Used pipette tips are thrown off by a collar that slides 9 mm down the pipette's cone. Heights are from the seated tip's rim, x from the cone's axis.

The rim is 6.9 mm outside, its mouth 5.2 mm. The cone measures 5.45 mm at height 3 and 6.54 mm at 57, then widens to a 10 mm hexagon at 67 and a 12 mm flange at 72.5. Nothing may exceed 10 mm across for 45 mm above the rim.

A pusher drives the collar with up to 25 N through two legs, 6.7 mm apart, with feet at 74.25 between x 11 and 12.8 and backs at x 13.3. Behind them, a wall at x 13.8 has an eye 5.2 mm wide, sill at 79.8. The collar latches there and must come off for cleaning while the pusher stays. Between the cone and the legs, the handle's wall comes down to 72.5, with a slot 9.2 mm wide for the collar to reach through.

We need 50,000 a year, resistant to 70% ethanol.

Below, the collar has to be slim; above, it must reach 12 mm sideways to the pusher. It is therefore a long tube that opens into a cup over the hexagon and flange, with an arm under the pusher's legs.

The tube is 7.3 to 8.7 mm outside. Its bore follows the cone's taper with 0.19 mm a side, so the gap opens as it descends. Guided over about 50 mm, it meets the off-centre push with a side force of only 25 × 12 / 50 = 6 N. The end, 5.8 mm inside and 6.6 mm outside, lands on the rim, when centred with 25 N / 7.8 mm² = 3.2 MPa. It waits 1.9 mm above the rim.

Moulded PP suits the latch, a tab 1 mm thick at its root that bends 0.7 mm over 5.7 mm: 1.5 × 1 × 0.7 / 5.7² = 3% strain. A spigot centres the arm between the legs. Two heels, 0.2 mm behind the legs, keep at least 0.5 mm of barb in the eye.

CAD program (CadQuery, mm):

```python
"""Ejector collar. Its lower end is at z = 0, which is 1.9 mm above the seated tip's rim."""

import cadquery as cq

FOOT = 123.5
SLOT_W = 9.2
TIP_L = 51
EJECT_GAP = 1.9
COLLAR, COLLAR_TUBE, COLLAR_CUP = TIP_L + EJECT_GAP, 54.1, 60.5
RIM, BARB, TAB_W, HEEL_X, HEEL_H = 1.6, 5.7, 4.4, 13.5, 2  # the collar's rim, and its latch above this
COLLAR_H = FOOT + RIM - COLLAR


def outline(*points, level=0):
    """A closed outline through points: (r, z) of a round piece, or a side view."""
    return cq.Workplane("XZ", origin=(0, 0, level)).polyline(points).close()


def egg(level, r, reach):
    """A section of the collar's cup, which reaches out toward the pusher."""
    return (
        cq.Workplane("XY", origin=(0, 0, level))
        .moveTo(0, r)
        .threePointArc((-r, 0), (0, -r))
        .ellipseArc(reach, r, -90, 90)
        .close()
        .val()
    )


tube = outline(
    (0, 0), (3.3, 0), (3.65, 0.7), (4.36, COLLAR_TUBE + 1), (0, COLLAR_TUBE + 1)
).revolve(360, (0, 0, 0), (0, 1, 0))
cup = cq.Solid.makeLoft(
    [egg(COLLAR_TUBE - 0.4, 4.15, 4.2), egg(COLLAR_CUP, 7.25, 10.9), egg(COLLAR_H, 7.38, 11.05)], True
)

# Arm with a barbed tab, and two heels behind the pusher's legs that keep the barb in its eye
arm = (
    cq.Workplane("XY", origin=(11, 0, COLLAR_H - 2))
    .box(7.4, SLOT_W - 0.5, 2, centered=(True, True, False))
    .edges("|Z")
    .fillet(0.6)
    .cut(
        cq.Workplane("XY", origin=(HEEL_X + 1.15, 0, COLLAR_H - 2))
        .box(2, TAB_W + 1, 2, centered=(True, True, False))
    )
)
heels = (
    cq.Workplane("XY", origin=(HEEL_X + 0.5, 0, COLLAR_H))
    .pushPoints([(0, -3.6), (0, 3.6)])
    .rect(1, 1.2)
    .extrude(HEEL_H)
)
tab = outline(
    (HEEL_X - 0.85, 0),
    (HEEL_X + 0.15, 0),
    (HEEL_X + 0.15, BARB),
    (14.5, BARB),
    (14.5, BARB + 0.6),
    (13.55, BARB + 2.4),
    (HEEL_X - 0.55, BARB + 2.4),
    (HEEL_X - 0.6, BARB),
    level=COLLAR_H,
).extrude(TAB_W / 2, both=True)
# a spigot centres it between the legs
spigot = (
    cq.Workplane("YZ", origin=(10.6, 0, COLLAR_H))
    .polyline([(-3.28, 0), (3.28, 0), (3.25, 1.5), (2.3, 3), (-2.3, 3), (-3.25, 1.5)])
    .close()
    .extrude(1.1)
)

bore = outline(
    (0, 0), (2.9, 0), (3.47, COLLAR_TUBE + 2), (0, COLLAR_TUBE + 2)
).revolve(360, (0, 0, 0), (0, 1, 0))
hollow = cq.Solid.makeLoft(
    [egg(COLLAR_TUBE, 3.25, 3.3), egg(COLLAR_CUP + 0.4, 6.15, 9.7), egg(COLLAR_H, 6.28, 9.85)], True
)

result = (
    tube.union(cq.Workplane(obj=cup))
    .union(arm)
    .union(heels)
    .union(tab)
    .union(spigot)
    .cut(bore)
    .cut(cq.Workplane(obj=hollow))
)
```
